Payload rails on a workboat's deck are held by M10 bolts that a fitter must be able to tighten and undo from above, with nobody below. Under the 25 mm polypropylene deck each bolt needs an anchor that stays in place when the bolt is out. The bolt passes down a steel spacer of 18 mm outside diameter, which fills an 18.5 mm hole in the deck and stands on the anchor; 10 mm of thread comes through. During a crane lift one bolt can pull upward with 7 kN. The bilge air is damp and salty. There are 18 to a boat, 108 a year.

Salt damp and a thread that must still turn after years point to stainless steel 316. The bolts are stainless too, and two such threads can gall and seize, so each bolt's thread is coated with anti-seize paste every time before it is driven. The shape is flat, so it is laser-cut from 10 mm plate, then drilled and tapped.

It measures 50 x 100 mm with 8 mm corners. Less the deck's hole, about 4,700 mm² presses on the plastic: 7,000 / 4,700 = 1.5 MPa, little enough for creep.

Thickness is set by bending. Each half carries 3.5 kN at about 25 mm from the middle. Across the threaded hole 40 mm of width remains, so the stress is 87,500 / (40 x 10² / 6) = 131 MPa, below the steel's yield of about 205. The same 10 mm gives the M10 thread one diameter of engagement.

Two 7 mm holes, 70 mm apart, take tapping screws into the deck. They only hold the plate up and stop it turning while the bolt is driven.

The model, in FreeCAD:

```python
"""Nut plate."""

import FreeCAD as App
import Part
from FreeCAD import Vector

NUT_PLATE, NUT_PLATE_SCREWS = (50, 100, 10), 70  # screwed under the deck, so that each bolt is worked from above alone
CLEARANCE = 7


def drill(piece, places, diameter, depth):
    """Holes into the piece that is being built, down from each place."""
    holes = [Part.makeCylinder(diameter / 2, depth, place - Vector(0, 0, depth)) for place in places]
    return piece.cut(holes)


wide, long, thick = NUT_PLATE
plate = Part.makeBox(wide, long, thick, Vector(-wide / 2, -long / 2, 0))
corners = [e for e in plate.Edges if abs(e.BoundBox.ZLength - thick) < 0.01]
plate = plate.makeFillet(8, corners)
plate = drill(plate, [Vector(0, 0, thick)], 10, thick)  # M10
plate = drill(plate, [Vector(0, y, thick) for y in (-NUT_PLATE_SCREWS / 2, NUT_PLATE_SCREWS / 2)], CLEARANCE, thick)

result = plate
Part.show(result)
```
